The front rim of a 0.75 kg cleaning robot has to feel furniture and report it to two switches. Datum: floor under the robot's centre, y forward, z up, in mm.

- It continues the rear rim, which ends at y 17: radius 125 at z 30.5, leaning in by 10°, a 10 shoulder, top at z 58, open inside radius 109.4.
- It slides 3 straight back on two fixed round pegs, 7 across, at (±62, 75.5), which leave z 42.75 to 46.25 free for it.
- Two coil springs, 5 across, push it forward at (±62, 64, 44.5) with 0.34 N each.
- Switch levers wait at (±49.7, 89), z 40.7 to 44.3. In assembly the bumper comes down on them from above.
- A button of 29 x 24 stands at y 98.
- A lid lies in the opening, radius 104.5 in front. Below it a fixed deck, radius 110.5 and top at z 55.5, reaches under the rim's top.
- It meets obstacles at up to 0.2 m/s, also at one side.
- 200,000 are needed a year.

Everything that moves with the rim is moulded in one piece of ABS: a 2 mm curved wall and, on each side, a shelf with a 3 mm thick arm.

Each arm has a slot round its peg, 10 mm long for a 7 mm peg, which gives the 3 mm stroke and both stops. The left slot leaves 0.25 mm on each side and guides the bumper. The right one leaves 0.75 mm, because a wide, thin arc shrinks and warps, and two close slots could bind.

A small peg at the rear of each arm holds the spring. A toe reaches down to each lever. Its lower rear corner is cut to a ramp 3.2 mm deep and 5 mm high, so the descending bumper pushes the lever aside instead of landing on it.

The ends stop at y 20.5, which leaves a 3.5 mm gap for the stroke. Struck at one side, the bumper turns about the far peg, and its near end touches the rear rim after 1.1°, before the slot stops it. By then the near toe has gone back 2.1 mm, and its switch trips at 1 mm. The rim overhangs the shelves, so two slides form the room above them.

The part in build123d (millimetres):

```python
"""Bumper."""

from math import hypot, radians, tan
from build123d import *

SIDES = (-1, 1)  # left, right
WALL = 2
THIN = 1.6
DRAFT, CORE_DRAFT = 1, 0.7
BODY_R, TOP_Z, SKIRT_Z = 125, 58, 30.5
FLARE, SHOULDER_R, HEM = 10, 10, 1.5
OPENING_R = 109.4
BUMPER_END_Y = 20.5
EDGE_R = 0.8  # rounds the rim's edges along the lid and at the bumper's gaps
LID_Z = TOP_Z - WALL
BUTTON_Y = 98
SHIELD_FRONT, SHIELD_FRONT_R, SHIELD_FLANK_AT, SHIELD_FLANK_R = 11, 48, (11, 9.5), 26
SHIELD_CORNER_R, SHIELD_TIP_R = 5.5, 9
DECK_TOP = 55.5
DECK_Z = DECK_TOP - WALL
STROKE = 3
SLOT_PLAYS = (0.25, 0.75)
ARM_X, ARM_W, ARM_Y, ARM_Z, ARM_TOP, ARM_R, SHELF_W = 62, 16, 64, 43, 46, 114, 28
KEEPER_Y = 75.5
KEEPER_D = 7
TOE_X, TOE_W, TOE_Y, TOE_Z, TOE_RAMP = 49.7, 3, 89, 35.5, (3.2, 5)
SPRING_Z = (ARM_Z + ARM_TOP) / 2


def lean(height, angle=DRAFT):
    return abs(height) * tan(radians(angle))


def drafted(outline, root, tip, angle=DRAFT):
    """An outline raised or hung from level root, narrowing towards level tip."""
    with BuildPart() as feature:
        way = 1 if tip > root else -1
        extrude(outline, amount=abs(tip - root), dir=(0, 0, way))
        draft([face for face in feature.faces() if abs(face.normal_at().Z) < 0.5], Plane((0, 0, 0), z_dir=(0, 0, way)), angle)
    return feature.part.moved(Pos(0, 0, root))


def block(x, y, root, tip, w, l, r=0, angle=DRAFT):
    """A drafted pad, rib or pocket that is w by l at its tip, with corners r."""
    more = lean(tip - root, angle)
    with BuildSketch() as outline, Locations((x, y)):
        if not r:
            Rectangle(w + 2 * more, l + 2 * more)
        elif 2 * r < min(w, l):
            RectangleRounded(w + 2 * more, l + 2 * more, r + more)
        else:
            SlotOverall(max(w, l) + 2 * more, min(w, l) + 2 * more, rotation=0 if w > l else 90)
    return drafted(outline.sketch, root, tip, angle)


def bore(x, y, z0, z1, d):
    return Solid.make_cylinder(d / 2, abs(z1 - z0), Plane((x, y, min(z0, z1))))


def turned(points, rounds=(), arc=360):
    """A profile of (r, z) revolved about z; rounds are (corner's number, radius)."""
    with BuildPart() as feature:
        with BuildSketch(Plane.XZ) as profile:
            Polygon(*points, align=None)
            for corner, radius in rounds:
                fillet(profile.vertices().sort_by_distance((*points[corner], 0))[0], radius)
        revolve(axis=Axis.Z, revolution_arc=arc)
    return feature.part


def cut(*tools):
    add(list(tools), mode=Mode.SUBTRACT)


def rim_body(inset, foot=SKIRT_Z):
    """The flared, round-shouldered drum of shell and bumper, inset from its outer face."""
    r, top = BODY_R - inset, TOP_Z - inset
    corner = r - lean(top - SKIRT_Z - HEM, FLARE)
    return turned([(0, foot), (r, foot), (r, SKIRT_Z + HEM), (corner, top), (0, top)], [(3, SHOULDER_R - inset)])


def ahead_of_bumper_end():
    return block(0, BUMPER_END_Y + 100 + lean(40, CORE_DRAFT), SKIRT_Z - 5, SKIRT_Z + 35, 300, 200, angle=CORE_DRAFT)


def rim_edges(rim, end_y):
    """The outer edges of a rim: round its opening, and down its two ends."""
    skin = rim_body(0).shell()
    outer = [(edge, edge @ 0.5) for edge in rim.edges() if skin.distance_to(edge @ 0.5) < 0.01]
    return [edge for edge, at in outer if at.Z > SKIRT_Z + 0.1 and (abs(at.Y - end_y) < 1 or hypot(at.X, at.Y) < OPENING_R + 0.5)]


def shield(more=0):
    """The button's outline about its stem, larger all round by more."""
    with BuildSketch() as outline:
        with Locations((0, SHIELD_FRONT - SHIELD_FRONT_R)):
            Circle(SHIELD_FRONT_R + more)
        for side in SIDES:
            with Locations((side * SHIELD_FLANK_AT[0], SHIELD_FLANK_AT[1])):
                Circle(SHIELD_FLANK_R + more, mode=Mode.INTERSECT)
        fillet(outline.vertices().sort_by(Axis.Y)[1:], SHIELD_CORNER_R + more)
        fillet(outline.vertices().sort_by(Axis.Y)[0], SHIELD_TIP_R + more)
    return outline.sketch


with BuildPart() as bumper:
    add(rim_body(0))
    cut(rim_body(WALL))
    add(ahead_of_bumper_end(), mode=Mode.INTERSECT)
    cut(bore(0, 0, LID_Z - 1, TOP_Z, 2 * OPENING_R))
    fillet(rim_edges(bumper, BUMPER_END_Y), EDGE_R)
    with BuildPart():  # two shelves that carry the arms
        with BuildSketch(Plane.XY.offset(ARM_TOP)), Locations(*[(side * ARM_X, TOE_Y + 1) for side in SIDES]):
            Rectangle(SHELF_W, 40, align=(Align.CENTER, Align.MIN))
        extrude(amount=-THIN)
        add(rim_body(WALL / 2), mode=Mode.INTERSECT)
    with BuildSketch(Plane.XY.offset(DECK_Z)), Locations((0, BUTTON_Y + STROKE)):  # notch for the button
        add(shield(0.7))
    extrude(amount=6, mode=Mode.SUBTRACT)
    for side, play in zip(SIDES, SLOT_PLAYS):  # arm with guide slot, spring peg and switch toe
        x, reach = side * ARM_X, SHELF_W / 2
        with BuildSketch(Plane.XY.offset(ARM_Z)):
            with Locations((x, ARM_Y + 20)):
                Rectangle(ARM_W, 40)
            with Locations((x - side * reach / 2, TOE_Y + 3.5)):
                Rectangle(reach, 7)
            Circle(ARM_R, mode=Mode.INTERSECT)
            with Locations((x, KEEPER_Y + STROKE / 2)):
                RectangleRounded(KEEPER_D + 2 * play, KEEPER_D + STROKE, 2, mode=Mode.SUBTRACT)
        extrude(amount=ARM_TOP - ARM_Z)
        with Locations((x, ARM_Y - 4, SPRING_Z)):
            Box(2.6, 8, ARM_TOP - ARM_Z)
        with BuildPart():  # the toe's ramp pushes the switch's lever aside as the top is lowered
            add(block(side * TOE_X, TOE_Y + 3, ARM_Z, TOE_Z, TOE_W, 6 - 2 * lean(ARM_Z - TOE_Z, CORE_DRAFT), angle=CORE_DRAFT))
            with BuildSketch(Plane.YZ):
                Polygon((TOE_Y, TOE_Z), (TOE_Y + TOE_RAMP[0], TOE_Z), (TOE_Y, TOE_Z + TOE_RAMP[1]), align=None)
            extrude(amount=ARM_X, both=True, mode=Mode.SUBTRACT)

result = bumper.part
```
